A pair of these supports carries a water cannon's round flange above its foot plate, one on each side of the supply pipe. All of it is stainless and stays wet.

- Foot plate: 6.35 mm thick, 202 × 132 mm, with a slot of 40.4 × 6.75 mm through it for each support, midway along its side, the inner edge 39.8 mm from the centre. The flange's underside is 126.7 mm above the plate's top.
- A pipe bend 76.2 mm across comes down from the flange's centre and leaves to the rear between the supports.
- The flange is 146 mm across, with four M8 threads right through it at ±45, ±45 mm from its centre. They must stay open.
- Recoil: 1.9 kN level, 215 mm above the foot plate's top, from straight back to 45° either side.
- The pair must stand in the right place before it is fixed.
- 60 a year.

Two flat plates beside the pipe are the simplest way past it. I laser-cut them from 6.35 mm 304, so that they weld to flange and foot and don't rust beside them. Their inner faces stand 40 mm from the centre, 2 mm clear of the pipe.

Straight back, the recoil bends each leg in its strong direction: 1,900 × 0.215 / 2 = 204 N m at the 124 mm wide foot and 84 N m at the 72 mm wide top, about 15 MPa at most. The sideways share is worse. At 45° each leg takes 670 N across its thin side and bends with 43 N m at its ends, which is about 88 MPa at the narrow top. The backward share adds 11 MPa there, and the push and pull between the two legs 5 MPa. The sum, 104 MPa, is half of 304's yield of 205 MPa, and sets the thickness.

The leg stays 124 mm wide for 30 mm, then tapers to 72 mm, which leaves 5 mm to the flange's threads. A tab, 40 mm wide and 5 mm deep, plugs into the foot plate and places the leg for welding.

Under the flange the pipe hides the middle of each leg's inner face, so the top has to be welded from outside. On a square edge, a fillet with a 4.5 mm throat would bend at about 175 MPa, too near the yield. So the outer edge of the top is ground to a 5 mm bevel at 45° after cutting. That leaves 1.35 mm of the edge square, thin enough for the arc to melt, so that the weld goes right through the plate.

CAD program (CadQuery, mm):

```python
"""Pedestal leg, the left one of the pair; left is +x and the rear is +y.
The flange's centre is on x = y = 0, and the foot plate's top lies at z = 395.35."""

import cadquery as cq

T6 = 6.35
TAB = 40
DECK_Z = 389
PEDESTAL_X = 40
PIPE_Z = 458.5
PIPE_BEND = 63.5
RISER_Z = PIPE_Z + PIPE_BEND
BEVEL = 5  # for the weld under the flange, which is made from outside


def symmetric(half):
    """A whole outline from its half at u > 0."""
    return half + [(-u, v) for u, v in half[::-1]]


foot = DECK_Z + T6
result = (
    cq.Workplane("YZ")
    .workplane(offset=PEDESTAL_X)
    .polyline(symmetric([(TAB / 2, foot - 5), (TAB / 2, foot), (62, foot), (62, foot + 30), (36, RISER_Z)]))
    .close()
    .extrude(T6)
    .faces(">Z")
    .edges(">X")
    .chamfer(BEVEL)  # the outer edge of the top
)
```
